Air must get from a dust bin to the eye of a flat fan. This part closes the fan's scroll and forms the way between them.

Datum: floor under the robot's centre, x rearward. The fan's axis is at (−21.5, −33). Its scroll has its rim at z 60, and the impeller's inlet is 27 mm wide, with its top at z 59.5. Seen from above, the scroll's air way widens anticlockwise from 29 to 43 mm radius, runs rearward between y −76 and −59, and leaves at y −100 between x 40 and 55; the wall round it is 2.1 mm thick at the rim. The bin's mouth is 70 mm wide, y ±35, from z 50 to 58. A foam gasket on the bin needs a face at x 58.9. Screws with 5.5 mm heads hold scroll and cover together, through spacers of 4 mm diameter at (−30, 9), (−30, −85) and (50, −49.5) that end at z 62.

A separate lid will land at z 71, with an apron that closes the duct's end from there down to z 58, above the bin's mouth; the robot's roof is at z 74. A roller housing below reaches z 43. Suction is about 1 kPa. Quantity 150,000 a year.

The duct has to drop from above the scroll to a mouth that lies lower than the scroll's rim. As a closed channel that would need awkward cores. Left open at the top for the lid, it is a trough that one core forms from above. I mould it in ABS, because the load is slight and ABS welds well to a lid.

A 2 mm plate covers the scroll, with a 27 mm hole that matches the impeller's inlet. Over it the duct is 9 mm high, from z 62 to 71. Between x 17 and 41 its floor slopes down to z 50, level with the mouth.

In plan the duct widens from 34 mm round the eye to about 73 mm and closes in to about 69 mm at the mouth, without a sudden step. With their draft its walls are 2.0 mm thick at the top, 2.2 mm at the scroll's rim and 2.6 mm at the mouth's floor. Inside corners are rounded by 1 mm for the air. Three ears take the spacers in 4.2 mm holes.

The model, in FreeCAD:

```python
"""Fan cover."""

from math import acos, atan2, cos, degrees, hypot, radians, sin, sqrt, tan
import FreeCAD as App
import Part
from FreeCAD import Vector

DRAFT, LEAN = 0.7, 3  # LEAN: of an edge that a step of the parting follows
THIN = 2.0
MOUTH_Y = 35
OUTLET_Z = (50, 58)
FAN = (-21.5, -33)
FAN_RIM = 60
DUCT_TOP = 71
EXHAUST_Y = -100
FAN_POSTS = [(-30, 9), (-30, -85), (50, -49.5)]
FAN_SLEEVE_D = 4


def polar(r, angle, centre=(0, 0)):
    return (centre[0] + r * cos(radians(angle)), centre[1] + r * sin(radians(angle)))


def arc(a, b, c, z):
    return Part.Arc(Vector(*a, z), Vector(*b, z), Vector(*c, z)).toShape()


def line(a, b, z):
    return Part.LineSegment(Vector(*a, z), Vector(*b, z)).toShape()


def hull(a, ra, b, rb, z):
    """Two circles and their common tangents."""
    way = degrees(atan2(b[1] - a[1], b[0] - a[0]))
    turn = degrees(acos((ra - rb) / hypot(b[0] - a[0], b[1] - a[1])))
    a0, a1 = polar(ra, way + turn, a), polar(ra, way - turn, a)
    b0, b1 = polar(rb, way - turn, b), polar(rb, way + turn, b)
    return Part.Wire([
        arc(a0, polar(ra, way + 180, a), a1, z),
        line(a1, b0, z),
        arc(b0, polar(rb, way, b), b1, z),
        line(b1, a0, z),
    ])


def flat(outline, height):
    return Part.Face(outline).extrude(Vector(0, 0, height))


def along_y(corners, y0, y1):
    """An outline in x and z, drawn from y0 to y1."""
    points = [Vector(x, y0, z) for x, z in corners]
    return Part.Face(Part.makePolygon(points + points[:1])).extrude(Vector(0, y1 - y0, 0))


def bore(part, d, centres, z0, z1):
    for x, y in centres:
        part = part.cut(Part.makeCylinder(d / 2, z1 - z0, Vector(x, y, z0)))
    return part


def inside_corners(part):
    """The edges at which two faces meet in a sharp inside corner."""
    found = []
    for edge in part.Edges:
        middle = edge.valueAt((edge.FirstParameter + edge.LastParameter) / 2)
        normals = [
            face.normalAt(*face.Surface.parameter(middle))
            for face in part.ancestorsOfType(edge, Part.Face)
        ]
        if len(normals) != 2 or normals[0].cross(normals[1]).Length <= 0.2:
            continue
        # Square to the corner's bisector there is material only at an inside corner
        if part.isInside(middle + (normals[0] - normals[1]) * 0.1, 1e-5, False):
            found.append(edge)
    return found


MOUTH_X = 58.7


def scroll(g, z, end=EXHAUST_Y):
    """The blower's scroll and its exhaust channel, g outside the air way."""
    at = lambda r, a: polar(r + g, a, FAN)
    tongue = (FAN[0] + sqrt((29 + g) ** 2 - (26 - g) ** 2), FAN[1] - 26 + g)
    corners = [
        at(43, 270),
        (40 - g, FAN[1] - 43 - g),
        (40 - g, end),
        (55 + g, end),
        (55 + g, tongue[1]),
        tongue,
    ]
    return Part.Wire([
        arc(tongue, at(29.8, 15), at(32, 90), z),
        arc(at(32, 90), at(33.4, 135), at(35, 180), z),
        arc(at(35, 180), at(38.8, 225), at(43, 270), z),
    ] + [line(a, b, z) for a, b in zip(corners, corners[1:])])


def fan_ears(z):
    return [hull(e, 4.2, b, 4.2, z) for e, b in zip(FAN_POSTS, ((-28, -2), (-28, -74), (50, -59)))]


def duct(g, z0, z1, slope=DRAFT):
    """The inlet duct from the dust well to the fan's eye, g outside the air way at z0
    and narrowing on the way to z1 by its draft."""
    outlines = [
        hull(FAN, 17 + o, (48, 0), MOUTH_Y + 1.5 + o, z)
        for o, z in ((g, z0), (g - abs(z1 - z0) * tan(radians(slope)), z1))
    ]
    return Part.makeLoft(outlines, True, True)


def mouth(z):
    """The duct's drafted end, as a corner in x and z."""
    return (MOUTH_X + 0.2 - abs(z - FAN_RIM) * tan(radians(DRAFT)), z)


def duct_room():
    floor = [(-60, FAN_RIM + THIN), (17, FAN_RIM + THIN), (41, OUTLET_Z[0]), (120, OUTLET_Z[0]), (120, 90), (-60, 90)]
    # Below the scroll's rim its walls lean more, as the parting follows them at the mouth
    lower = duct((FAN_RIM - DUCT_TOP) * tan(radians(DRAFT)), FAN_RIM, 45, LEAN)
    return duct(0, DUCT_TOP, FAN_RIM).fuse(lower).common(along_y(floor, -60, 60))


plate = flat(scroll(2.1, FAN_RIM), THIN)
plate = plate.multiFuse([flat(ear, THIN) for ear in fan_ears(FAN_RIM)]).removeSplitter()

side = [(-60, FAN_RIM), mouth(FAN_RIM), mouth(DUCT_TOP), (-60, DUCT_TOP)]
upper = duct(2.1, FAN_RIM, DUCT_TOP).common(along_y(side, -60, 60))

floor = [(16.5, FAN_RIM), (40.5, OUTLET_Z[0] - THIN), mouth(OUTLET_Z[0] - THIN), mouth(FAN_RIM)]
lower = duct(2.1, FAN_RIM, 45).common(along_y(floor, -60, 60))

p = plate.fuse(upper).removeSplitter()
p = p.fuse(lower).removeSplitter()
p = p.cut(duct_room()).removeSplitter().Solids[0]
p = p.makeFillet(1, [edge for edge in inside_corners(p) if edge.Length > 2.1])
p = bore(p, 27, [FAN], FAN_RIM, FAN_RIM + THIN)
p = bore(p, FAN_SLEEVE_D + 0.2, FAN_POSTS, FAN_RIM, FAN_RIM + THIN)

result = p
Part.show(result)
```
